Four feet carry a gym machine, and each needs a steel-to-rubber connection under a floor rail: 1,200 a year. The rail's underside is 50 mm wide and 15 mm above the floor. A rubber shoe with 6 mm walls is stretched over the piece and has to stay on without glue when the machine is dragged. The shoe needs at least 6 mm of rubber underneath and may cover up to 130 × 85 mm of floor. One foot may carry 4 kN when plates are hung unevenly. Floors are mopped often.

The shoe needs a firm edge to grip, and the rail needs a wider base than its own 50. A plain rectangle of 8 mm S235 plate does both. It is 113 × 68, so with the shoe's walls the foot covers 125 × 80.

The thickness comes from the gap: 15 less 8 leaves 7 for rubber, and the 8 mm edge gives the shoe a wall to hold. Strength does not decide it, since 4,000 N over 113 × 68 is only 0.5 MPa.

The plate stands out 9 on each side of the rail, which gives a ledge for the fillet weld. It has no holes, so no screw can work loose or mark the floor. The corners have a 6 radius, so that they do not cut the stretched rubber. It is laser cut, welded to the rail and powder coated.

The part in CadQuery (millimetres):

```python
"""Foot plate."""

import cadquery as cq

PLATE = 8
PLATE_CORNER = 6
SHOE = (125, 80)
SHOE_WALL = 6
size = [size - 2 * SHOE_WALL for size in SHOE]
thick = PLATE
corner = PLATE_CORNER

result = (
    cq.Workplane("XY")
    .rect(*size)
    .extrude(thick)
    .edges("|Z")
    .fillet(corner)
)
```
